Under the nose of a floor robot a small roller trails and swivels in this holder, in a round chassis well of radius 22.8 mm with its roof 28 mm above the floor. Measured from the swivel axis and the floor, a 4 mm steel stem enters the holder from above down to 19.5 mm and has a collar from 27 to 28 mm; the barrel roller, 19 mm across and 22 wide, turns on a 2 x 28 mm pin 11.5 mm behind the axis and 9.5 mm up, and an infrared pair in the roof must see it from above. The nose rests on it with up to 12 N, and rug and sill edges can push its front back with 28 N as low as 6 mm up, among hair and grit, and 60,000 a year are built.

Hair and edges shape this part. A 41 mm disc nearly fills the well, and its skirt rises to 22 mm inside it, so hair has a long way to the stem. Below the disc a domed cowl shields the roller's front and sides down to 5.5 mm above the floor, and ribs on its front lift the nose over edges instead of catching.

The roller's pocket goes right through the disc, so the sensors see the roller from above. It clears the roller by about 0.8 mm in front.

I mould it in acetal, which is tough and springy. The pin snaps in from below past lips 1.8 mm apart, so the roller comes out for cleaning. The stem is pressed 7.5 mm deep into a central hub.

The pocket cuts into that hub and leaves a 7.9 mm round with its back cut off, 5.3 mm deep. There 28 N, 10.6 mm lower, and the roller's 12 N, about 12.5 mm behind the section's middle, add up to 300 + 150 = 450 N·mm. The section has about 23 mm³ at its round front, where it is pulled, so that is 20 MPa, which acetal carries.

The part in CadQuery (millimetres):

```python
"""Caster turret."""

from math import atan2, degrees, dist
import cadquery as cq

DRAFT, RIB_DRAFT = 1.0, 0.6
PRESS = 0.05
PIN_FIT = 0.03
CASTER_TRAIL = 11.5
CASTER_ROOF = 28
TURRET_D = 41
TURRET_Z = 11
CASTER_D = 19
CASTER_W = 22
CASTER_PIN = (2, 28)
STEM_D = 4
STEM_Z = (19.5, 41)
CASTER_THROAT = 1.8  # between the lips that keep the roller's pin
POCKET_FRONT = CASTER_TRAIL - CASTER_D / 2 - 0.7
COWL_Z = 5.5


def level(z):
    return cq.Workplane("XY", origin=(0, 0, z))


def pocket(grow, z0, z1, draft):
    """The roller's pocket, grown all round, narrowing from z0 to z1 by the draft."""
    cheek, front, back = CASTER_W / 2 + 0.4 + grow, POCKET_FRONT - grow, TURRET_D / 2 + 3
    return (
        level(z0)
        .moveTo(cheek, back)
        .lineTo(-cheek, back)
        .lineTo(-cheek, front + 1.8)
        .threePointArc((0, front), (cheek, front + 1.8))
        .close()
        .extrude(z1 - z0, taper=draft)
    )


r, axle_z, front, cowl_z = TURRET_D / 2, CASTER_D / 2, POCKET_FRONT, COWL_Z
cowl_top = TURRET_Z + 1
cowl_h = cowl_top - cowl_z

# Cowl, cheeks and the ribs that lift it over edges
boss = (
    level(cowl_top)
    .center(0, CASTER_TRAIL)
    .placeSketch(cq.Sketch().rect(CASTER_PIN[1] + 3.6, 6.4).vertices().fillet(1))
    .extrude(-cowl_h, taper=4)
)
ribs = (
    level(cowl_top)
    .pushPoints([(x, (front + 1 - 16) / 2) for x in (-7.4, 0, 7.4)])
    .rect(2 * 1.7, front + 1 + 16)
    .extrude(-cowl_h, taper=8)
)
a, b = (9.5, 2), (17.5, -7)
side_ribs = (
    level(cowl_top)
    .center((a[0] + b[0]) / 2, (a[1] + b[1]) / 2)
    .slot2D(dist(a, b) + 2 * 1.3, 2 * 1.3, degrees(atan2(b[1] - a[1], b[0] - a[0])))
    .extrude(-cowl_h, taper=8)
)
belly = (
    cq.Workplane("YZ", origin=(0, 6, 0))
    .moveTo(0, cowl_z)
    .lineTo(7, cowl_z)
    .threePointArc((16, cowl_z + 1.7), (25, TURRET_Z + 1.5))
    .lineTo(0, TURRET_Z + 1.5)
    .close()
    .revolve(360, (0, 0, 0), (0, 1, 0))
)
rim = level(TURRET_Z + 1.5).circle((TURRET_D - 0.4) / 2).extrude(cowl_z - TURRET_Z - 1.5, taper=DRAFT)
cowl = (
    pocket(2.2, cowl_top, cowl_z, 4)
    .union(boss)
    .union(ribs)
    .union(side_ribs)
    .union(side_ribs.mirror("YZ"))
    .intersect(belly)
    .intersect(rim)
)

body = (
    cq.Workplane("YZ")
    .polyline([
        (0, TURRET_Z),
        (r - 0.7, TURRET_Z),
        (r, TURRET_Z + 0.8),
        (r - 0.15, 22),
        (r - 1.7, 22),
        (r - 1.9, TURRET_Z + 2),
        (4, TURRET_Z + 2),
        (3.8, CASTER_ROOF - 1),
        (0, CASTER_ROOF - 1),
    ])
    .close()
    .revolve(360, (0, 0, 0), (0, 1, 0))
)

d, reach = CASTER_PIN[0], CASTER_PIN[1] / 2 + 0.1
throat, mouth = CASTER_THROAT / 2, d / 2 + 0.2
funnel = (
    cq.Workplane("YZ")
    .polyline([
        (CASTER_TRAIL + throat, axle_z),
        (CASTER_TRAIL + throat, axle_z - 1.2),
        (CASTER_TRAIL + mouth, cowl_z - 1),
        (CASTER_TRAIL - mouth, cowl_z - 1),
        (CASTER_TRAIL - throat, axle_z - 1.2),
        (CASTER_TRAIL - throat, axle_z),
    ])
    .close()
    .extrude(reach, both=True)
)
pin = cq.Workplane("YZ").center(CASTER_TRAIL, axle_z).circle((d + PIN_FIT) / 2).extrude(reach, both=True)
stem = level(STEM_Z[0]).circle((STEM_D - PRESS) / 2).extrude(CASTER_ROOF - 1 - STEM_Z[0])

turret = (
    body.union(cowl)
    .cut(pocket(0.1, cowl_z - 1, 16.6, RIB_DRAFT))
    .cut(pin.union(funnel))  # the pin snaps in past two lips
    .cut(stem)
)

result = turret
```
